Each of the two levelling links on our palletizing robot has a sealed spherical roller bearing at one end, 35 x 72 x 28 mm. I need the eye that holds it: 300 a year.

Datum: the bearing's end face on the side of the plate that carries the pin. The plate lies 9 mm beyond it. In between, a 44 mm collar on the pin supports the inner ring. On the other side a cap clamps the inner ring through a 44 mm boss, 9 mm long, and then spreads to a cover of 85 mm.

The link is a mild-steel tube, 40 x 30 mm, that meets the eye radially. Its middle must lie in the bearing's middle plane, or the link will bend. Its pull is 3 kN in service and up to 32 kN in a hard stop. The bearing must come out for replacement.

Both neighbours leave 9 beside the bearing, so I let the eye reach 7 past it on either side. That keeps a gap of 2 to the plate and to the cap's cover. It also makes the eye symmetrical, 42 long, and the tube simply goes to its middle.

It is turned from S235 hollow bar, which welds to the tube without trouble. On one side a lip with a bore of 62 is the shoulder for the outer ring, and lets the 44 collar through. On the other a groove of 75 x 2.65 takes a standard circlip, so the bearing can be changed.

An outside of 85 leaves a wall of 6.5. The two cut sections together have about 600 mm², so 32 kN gives some 53 MPa of plain tension. Welding heat would distort a finished seat, so the 72 bore is finished on the welded link.

The part in FreeCAD (millimetres):

```python
"""Link eye. Its spherical bearing takes up what the link's two pins are out of parallel.
z = 0 is the eye's end toward the plate that carries the pin; the datum, the bearing's end face on that side, lies at z = 7."""

import FreeCAD as App
import Part
from FreeCAD import Vector

EYE_D = 85
EYE_LIP = 7
EYE_LIP_D = 62
CIRCLIP_D = 75
CIRCLIP_GROOVE = 2.65
# sealed spherical roller bearing BS2-2207-2RS, 35x72x28
LINK_BEARING_OUTSIDE = 72
LINK_BEARING_WIDE = 28
EDGE = 0.8

end = LINK_BEARING_WIDE + 2 * EYE_LIP
eye = Part.makeCylinder(EYE_D / 2, end)
eye = eye.cut(Part.makeCylinder(EYE_LIP_D / 2, end))
eye = eye.cut(Part.makeCylinder(LINK_BEARING_OUTSIDE / 2, end - EYE_LIP, Vector(0, 0, EYE_LIP)))

# Every outer corner is chamfered by EDGE; the inner corner at the bearing's seat stays sharp.
corners = [
    e for e in eye.Edges
    if isinstance(e.Curve, Part.Circle)
    and not (abs(e.Curve.Center.z - EYE_LIP) < 0.01 and abs(e.Curve.Radius - LINK_BEARING_OUTSIDE / 2) < 0.01)
]
eye = eye.makeChamfer(EDGE, corners)

circlip_groove = Part.makeCylinder(CIRCLIP_D / 2, CIRCLIP_GROOVE, Vector(0, 0, EYE_LIP + LINK_BEARING_WIDE))
eye = eye.cut(circlip_groove)

result = eye
Part.show(result)
```
